Chips must stay out of a linear carriage's balls. This part wipes rail and screw at one end. Positions: x from the centre, z from the bed.

- Rail: channel 40 wide, its top edges bevelled 1 mm at 45° and its lower corners rounded 0.5, floor z 6.5, with a gutter 20 wide and 1.2 deep, its sides at 45°; round tracks for 4 mm balls at x ±19.6, z 14, with slots 1.5 high behind them to x ±22.5; top at z 21.
- Screw: axis z 23, crest 12, two right-hand starts of 10 mm lead with grooves for 2.381 mm balls. The carriage is its nut: at the carriage's middle, 33.5 behind the plate's back, the grooves stand straight above and below the axis.
- It is formed on a steel plate 0.6 thick, 37 wide, from z 8 to 31.5, bored 15.2 for the screw. Total thickness: 1.5.
- End cap behind it: two M3 screws at x ±15, z 20.5, whose 5.7 mm heads clamp the plate; 2 mm pegs at x ±11.5, z 16.5; a grease port with a 7.6 mm boss at x 11.3, z 28. The 0.6 mm wires that run in the rail's slots and keep the balls in hook into the plate at x ±17.2, z 14.
- It also closes the ends of two side seals, out to x ±24.8, z 21 to 23.2.
- All the carriage's seals together should drag less than 5 N.
- Mineral grease. 3,000 a year.

Low drag and full contact pull against each other in a seal only 1.5 mm thick. A solid edge pressed into the rail would be stiff, so each lip hangs on a hinge 0.5 mm thick under a groove. It touches with a land only 0.25 mm wide and can tip aside.

The lips press 0.15 mm into the rail's floor, walls and tracks, and 0.05 mm onto the screw's crest. Two tongues follow the screw's grooves, one in each start, because chips would otherwise travel in along the thread. Small nibs fill the slots behind the tracks. I estimate the drag of all the seals at 4 N, to be tested.

The ears that close the side seals stay 0.1 mm above the rail's top and add no friction.

Nitrile stands mineral grease. It is moulded onto the plate, which is first roughened and coated with a bonding agent, and bonds to it as it cures, so the thin lips keep their place round the whole outline.

CAD program (build123d, mm):

```python
"""End seal, drawn lying flat: y here is the brief's z, and z runs from the plate's back to the seal's outer face."""

import math
from build123d import *

M3 = 3
M4 = 4
M5 = 5
CLEAR = {M3: 3.4, M4: 4.5, M5: 5.5}
EDGE, ROOT_R = 0.5, 0.5
RAIL_W = 60
RAIL_H = 21
CHANNEL_W, FLOOR = 40, 6.5
GUTTER_W, GUTTER_DEEP = 20, 1.2
RAIL_LIP = 1
CONFORMITY = 0.52
TRACK_PLAY = 0.005  # added to the radius of the groove's flanks
GUIDE_BALL, TRACK_X, TRACK_Z = 4, 19.6, 14
WIRE_HOOK_X = 17.2
WIRE_RELIEF_W = 1.5
WIRE_RELIEF_X = 22.5
WIRE_HOLE, WIRE_SEAL_HOLE = 0.8, 1.6
AXIS_Z = 23
SCREW_D, LEAD, STARTS = 12, 10, 2
NUT_BALL, BALL_CIRCLE = 2.381, 12.4  # 3/32 inch balls
BLOCK_L = 51
BLOCK_W = 41.4
KEEL_TOP = 22
CAP_L = 8
CAP_TOP = 32
CAP_EDGE = 1.2
CAP_SCREW_X = 15
CAP_SCREW_Z = 20.5
PORT_X = 11.3
PORT_Z = 28
PORT_NOTCH = 8.2
PEG_D, PEG_X, PEG_Z, PEG_PLAY = 2, 11.5, 16.5, 0.1  # they centre the seal on the screw
CAP_SHOULDER = [(BLOCK_W / 2, CAP_TOP - CAP_EDGE), (BLOCK_W / 2 - CAP_EDGE, CAP_TOP)]
SEAL_T, SEAL_RIM, SEAL_HEM, SEAL_HEAD_D, EAR_GAP = 1.5, 1.5, 0.2, 6.2, 0.1
SEAL_HINGE, SEAL_GROOVE, SEAL_LAND, SEAL_RELIEF, SEAL_PRESS, WIPER_PRESS = 0.5, 0.5, 0.25, 15, 0.15, 0.05
SEAL_LIP_TOP = RAIL_H + EAR_GAP - RAIL_LIP + SEAL_PRESS
SEAL_PLATE_T, SEAL_PLATE_BORE, SEAL_PLATE_R = 0.6, 15.2, 1
TOP_SEAL_W = 49.6
TOP_SEAL_WALL = 1.2
SIDES = (-1, 1)
PEGS = [(s * PEG_X, PEG_Z) for s in SIDES]
CAP_SCREWS = [(s * CAP_SCREW_X, CAP_SCREW_Z) for s in SIDES]
TRACKS = [(s * TRACK_X, TRACK_Z) for s in SIDES]
UP = (Align.CENTER, Align.CENTER, Align.MIN)


def mirrored(half):
    return [*half, *((-x, z) for x, z in reversed(half))]


def arch_arcs(ball):
    """Radius of a track's flanks, and how far their centres lie off the ball's in each direction."""
    return CONFORMITY * ball + TRACK_PLAY, (CONFORMITY - 0.5) * ball * math.cos(math.radians(45))


def arch(ball):
    """A gothic arch round a ball's centre, pointing to +x."""
    radius, off = arch_arcs(ball)
    with BuildSketch() as room:
        with Locations((-off, off)):
            Circle(radius)
        with Locations((-off, -off)):
            Circle(radius, mode=Mode.INTERSECT)
    return room.sketch


def ball_groove(turn):
    """One turn of a ball thread about z, starting on +x; its arch points outward (0) or inward (180)."""
    path = Helix(LEAD, LEAD, BALL_CIRCLE / 2, mode=Mode.PRIVATE)
    with BuildPart() as groove:
        with BuildSketch(Plane(path @ 0, x_dir=(1, 0, 0), z_dir=path % 0)):
            add(arch(NUT_BALL), rotation=turn)
        sweep(path=path, is_frenet=True)
    return groove.part


def seal_openings(screw, cap_screw, hook):
    with BuildSketch() as openings:
        with Locations((0, AXIS_Z)):
            Circle(screw / 2)
        with Locations((PORT_X, PORT_Z + PORT_NOTCH / 2)):
            SlotCenterToCenter(PORT_NOTCH, PORT_NOTCH, rotation=90)
        with Locations(*CAP_SCREWS):
            Circle(cap_screw / 2)
        with Locations(*[(s * WIRE_HOOK_X, TRACK_Z) for s in SIDES]):
            Circle(hook / 2)
    return openings.sketch


def seal_plate_edge(out=0.0):
    """The plate's outer edge, or a line so far outside it."""
    foot, top = FLOOR + SEAL_RIM, CAP_TOP - EDGE
    with BuildSketch() as edge:
        with Locations((0, (foot + top) / 2)):
            RectangleRounded(CHANNEL_W - 2 * SEAL_RIM + 2 * out, top - foot + 2 * out, SEAL_PLATE_R + out)
    return edge.sketch


def seal_plate_outline():
    with BuildSketch() as outline:
        add(seal_plate_edge())
        add(seal_openings(SEAL_PLATE_BORE, CLEAR[M3], WIRE_HOLE), mode=Mode.SUBTRACT)
        with Locations(*PEGS):
            Circle((PEG_D + PEG_PLAY) / 2, mode=Mode.SUBTRACT)
    return outline.sketch


def lip_line():
    """Half of the lip that wipes the rail's gutter, floor and walls."""
    wall, floor, gutter = CHANNEL_W / 2 + SEAL_PRESS, FLOOR - SEAL_PRESS, GUTTER_W / 2
    return [(gutter - GUTTER_DEEP, floor - GUTTER_DEEP), (gutter, floor), (wall - ROOT_R, floor), (wall, floor + ROOT_R), (wall, SEAL_LIP_TOP)]


def end_seal_outline():
    """Its lips lie in the rail's channel and tracks and on the screw's crest. Its ears clear the rail and shut the ends of the top seals."""
    ear, ear_foot, ear_top = TOP_SEAL_W / 2, RAIL_H + EAR_GAP, KEEL_TOP + TOP_SEAL_WALL
    with BuildSketch() as outline:
        Polygon(*mirrored([*lip_line(), (CHANNEL_W / 2 + RAIL_LIP, ear_foot),
                           (ear, ear_foot), (ear, ear_top - EDGE), (ear - EDGE, ear_top), (BLOCK_W / 2, ear_top), *CAP_SHOULDER]), align=None)
        with Locations(*TRACKS):
            Circle(GUIDE_BALL / 2 + SEAL_PRESS)
        with Locations((0, TRACK_Z)):  # nibs fill the wires' reliefs
            Rectangle(2 * WIRE_RELIEF_X, WIRE_RELIEF_W)
        add(seal_openings(SCREW_D - 2 * WIPER_PRESS, SEAL_HEAD_D, WIRE_SEAL_HOLE), mode=Mode.SUBTRACT)
    return outline.sketch


def lip_reliefs():
    """The room behind the lips' lands."""
    rise, track, crest = SEAL_T - SEAL_LAND, GUIDE_BALL / 2 + SEAL_PRESS, SCREW_D / 2 - WIPER_PRESS
    back = rise * math.tan(math.radians(SEAL_RELIEF))
    with BuildPart() as room:
        Box(RAIL_W, SEAL_LIP_TOP, rise, align=(Align.CENTER, Align.MIN, Align.MIN))
        with BuildSketch(Plane.XY.offset(rise)):
            Polygon(*mirrored([*lip_line()[:-1], (CHANNEL_W / 2 + SEAL_PRESS, CAP_TOP)]), align=None)
        extrude(amount=-rise, taper=SEAL_RELIEF, mode=Mode.SUBTRACT)
        with Locations(*TRACKS):
            Cone(track - back, track, rise, align=UP, mode=Mode.SUBTRACT)
        with Locations((0, TRACK_Z)):
            Box(2 * WIRE_RELIEF_X, WIRE_RELIEF_W, rise, align=UP, mode=Mode.SUBTRACT)
        with Locations((0, AXIS_Z)):
            Cone(crest + back, crest, rise, align=UP)
    return room.part


def hinge_grooves():
    """They free the lips from the plate's hem."""
    with BuildPart() as grooves:
        with BuildSketch(Plane.XY.offset(SEAL_HINGE)):
            add(seal_plate_edge(SEAL_HEM + SEAL_GROOVE))
            add(seal_plate_edge(SEAL_HEM), mode=Mode.SUBTRACT)
            Rectangle(RAIL_W, 2 * SEAL_LIP_TOP, mode=Mode.INTERSECT)
            with Locations((0, AXIS_Z)):
                Circle(SEAL_PLATE_BORE / 2 - SEAL_HEM)
                Circle(SEAL_PLATE_BORE / 2 - SEAL_HEM - SEAL_GROOVE, mode=Mode.SUBTRACT)
        extrude(amount=SEAL_T - SEAL_HINGE)
    return grooves.part


def wiper_tongues():
    """One in each start of the screw, shaped as its groove and in step with the nut's thread."""
    with BuildPart() as tongues:
        with Locations((0, AXIS_Z, -((BLOCK_L / 2 + CAP_L) % LEAD))), PolarLocations(0, STARTS, -90):
            add(ball_groove(180))
        with Locations((0, AXIS_Z, SEAL_PLATE_T)):
            Cylinder(BALL_CIRCLE / 2, SEAL_T - SEAL_PLATE_T, align=UP, mode=Mode.INTERSECT)
    return tongues.part


def make_seal_plate():
    with BuildPart() as plate:
        extrude(seal_plate_outline(), amount=SEAL_PLATE_T)
    return plate.part


with BuildPart() as seal:
    extrude(end_seal_outline(), amount=SEAL_T)
    add(make_seal_plate(), mode=Mode.SUBTRACT)
    with Locations(*PEGS):
        Cylinder((PEG_D + PEG_PLAY) / 2, SEAL_PLATE_T, align=UP, mode=Mode.SUBTRACT)
    add(lip_reliefs(), mode=Mode.SUBTRACT)
    add(hinge_grooves(), mode=Mode.SUBTRACT)
    add(wiper_tongues())

result = seal.part
```
